A link plate passes the gripper's level attitude round the elbow of a desktop arm, from one parallel rod to the next. It hangs on the elbow pin and never tilts.

Pivots, from the elbow pin, x forward and y up, in mm:

- elbow: 0, 0
- rear rod: −58.4, 11.4
- front rod: 38.8, 36.1

Each turns on a 624 bearing (4 × 13 × 5) with its outer face flush with the plate's near face. A rod end turns 0.8 mm beyond that face, and the elbow clamp's face lies 8 mm behind it. Screw heads or a spacer, up to 8 across, bear on the inner rings from behind.

The rods pull or push with about 5 N. An error in the pivots' places tilts the gripper. The bearings must not work loose. 200 a year, indoors.

With only 5 N in the rods, accuracy and thinness matter more than strength. A PETG plate printed flat puts all three seats in one setting, upright and on top, where crush ribs hold the bearings.

It is 6 thick: 5 for the bearing and a 1 mm shoulder, with 2 mm left to the elbow clamp. The shoulder's 10.6 bore touches the outer ring only and lets the screw heads through.

Each bearing sits alone, with nothing clamping its outer ring, so two pips beside each seat are melted over it. They end 0.4 high, inside the 0.8 gap.

Lobes of 10.5 radius leave 4 mm round the bearings. Bars 11 wide join them to the elbow, and a 2.6 strip closes the third side.

The part in FreeCAD (millimetres):

```python
"""Triangle. Origin on the elbow's axis; z = 0 is its near face."""

import math
import FreeCAD as App
import Part
from FreeCAD import Vector


def polar(radius, angle):
    return Vector(radius * math.cos(math.radians(angle)), radius * math.sin(math.radians(angle)), 0)


def heading(vector):
    return math.degrees(math.atan2(vector.y, vector.x))


REAR_LEVER = polar(59.5, 169)  # short side of the rear levelling parallelogram
FRONT_LEVER = polar(53, 43)  # short side of the front one
LEAD_IN = 0.4
PRESS = 0.08  # interference of a bearing on the crush ribs of a seat that is printed upright; printed holes come out 0.1 to 0.2 tighter still
RIB_W, RIB_H, RIB_PITCH = 2.6, 0.3, 5.2
LEDGE = 0.25  # flat of a shoulder that is printed overhead; a 45 degree cone carries it
STAKES, STAKE_D, STAKE_H, STAKE_R, PIP_R = 2, 2.6, 0.4, 7.3, 8.1  # melted over a 624 that sits alone, to keep it in
PIVOT_BEARING = (4, 13, 5)  # 624: bore, outside, width
PIVOT_LIP = 10.6
TRIANGLE_T, TRIANGLE_LOBE_R, TRIANGLE_BAR, TRIANGLE_TIE = 6, 10.5, 11, 2.6
TRIANGLE_WEB = (21, 14, 13)  # solid round the rear, front and elbow pins
Z = Vector(0, 0, 1)


def turned(outline):
    """Solid of revolution about z, from (radius, z) points"""
    points = [Vector(x, 0, z) for x, z in outline]
    return Part.Face(Part.makePolygon(points + points[:1])).revolve(Vector(), Z, 360)


def seat(diameter, depth, lip=None):
    """Room for a bearing or tube, from z = 0 down: lead-in, seat and shoulder. With a lip it is printed overhead, and a cone runs in to that bore."""
    r = diameter / 2
    outline = [(0, 0), (r + LEAD_IN, 0), (r, -LEAD_IN), (r, -depth)]
    if lip:
        outline += [(r - LEDGE, -depth), (lip / 2, -depth - (r - LEDGE - lip / 2))]
    return turned(outline + [(0, outline[-1][1])])


def bearing_seat(sizes, deeper=0, lip=None):
    """A seat whose crush ribs take up the scatter of the print, so that the bearing is pushed in with no machining"""
    r, depth = (sizes[1] - PRESS) / 2, sizes[2] + deeper
    count = 2 * round(math.pi * r / RIB_PITCH)
    room = turned([(0, 0), (r + RIB_H, 0), (r + RIB_H, RIB_H - depth), (r, -depth), (0, -depth)])
    room = room.rotated(Vector(), Z, 180 / count)  # the seam lies in a rib
    rib = Part.makeBox(4 * RIB_H, RIB_W, 3 * depth, Vector(r - 2 * RIB_H, -RIB_W / 2, -1.5 * depth))
    room = room.cut([rib.rotated(Vector(), Z, (i + 0.5) * 360 / count) for i in range(count)])
    return room.fuse(seat(2 * r, depth, lip)).removeSplitter()


def stakes(staked):
    """Round the mouth of a 624's seat, from z = 0 up: pips as printed, or the lugs that a hot iron makes of them."""
    lugs = []
    for i in range(STAKES):
        place = polar(STAKE_R if staked else PIP_R, 30 + i * 360 / STAKES)
        if staked:
            lugs.append(Part.makeCylinder(STAKE_D / 2, STAKE_H, place))
        else:
            lugs.append(Part.makeCone(STAKE_D / 2, STAKE_D / 2 - 2 * STAKE_H, 2 * STAKE_H, place))
    return lugs


def lean(offset, radius):
    """Angle at which a line at this offset from a circle's centre meets the circle"""
    return math.degrees(math.asin(offset / radius))


def plate(arcs):
    """Plate from z = 0 down, bounded by arcs (centre, radius, start, end) and the straight lines between them"""
    edges = []
    for i, (centre, radius, start, end) in enumerate(arcs):
        first, middle, last = [centre + polar(radius, a) for a in (start, (start + end) / 2, end)]
        centre, radius, start, end = arcs[(i + 1) % len(arcs)]
        edges.append(Part.Arc(first, middle, last).toShape())
        edges.append(Part.LineSegment(last, centre + polar(radius, start)).toShape())
    return Part.Face(Part.Wire(edges)).extrude(Vector(0, 0, -TRIANGLE_T))


def upright(shape):
    return [e for e in shape.Edges if e.BoundBox.ZLength > TRIANGLE_T / 2]


staked = True  # as assembled, with the lugs melted over the bearings; set it to False for the print, or they won't go in

pins = [REAR_LEVER, FRONT_LEVER, Vector(0, 0, 0)]
tie = heading(FRONT_LEVER - REAR_LEVER)
rear, front = heading(REAR_LEVER), heading(FRONT_LEVER)
elbow = pins[2]

bar = lean(TRIANGLE_BAR / 2, TRIANGLE_LOBE_R)
top = lean(TRIANGLE_LOBE_R - 0.3, TRIANGLE_LOBE_R)
triangle = plate([
    (REAR_LEVER, TRIANGLE_LOBE_R, tie + top, rear + 180 - bar),
    (elbow, TRIANGLE_LOBE_R, rear + bar, front + 360 - bar),
    (FRONT_LEVER, TRIANGLE_LOBE_R, front + 180 + bar, tie + 540 - top),
])
# the corners between the lobes and the two bars
corners = [e for e in upright(triangle) if (e.CenterOfMass - REAR_LEVER).dot(polar(1, tie + 90)) < 0]
triangle = triangle.makeFillet(8, corners)

rear_web, front_web, elbow_web = TRIANGLE_WEB
side = TRIANGLE_BAR / 2
under_tie = TRIANGLE_LOBE_R - 0.3 - TRIANGLE_TIE
window = plate([
    (REAR_LEVER, rear_web, rear - 180 + lean(side, rear_web), tie + lean(under_tie, rear_web)),
    (FRONT_LEVER, front_web, tie + 180 - lean(under_tie, front_web), front + 180 - lean(side, front_web)),
    (elbow, elbow_web, front + lean(side, elbow_web), rear - lean(side, elbow_web)),
])
window = window.makeFillet(2, upright(window))
triangle = triangle.cut(window)

room = bearing_seat(PIVOT_BEARING)
for pin in pins:  # seats for three 624 bearings
    triangle = triangle.cut(room.translated(pin))
    triangle = triangle.cut(Part.makeCylinder(PIVOT_LIP / 2, 3 * TRIANGLE_T, pin - Vector(0, 0, 2 * TRIANGLE_T)))
    triangle = triangle.fuse([lug.translated(pin) for lug in stakes(staked)])

result = triangle.removeSplitter()
Part.show(result)
```
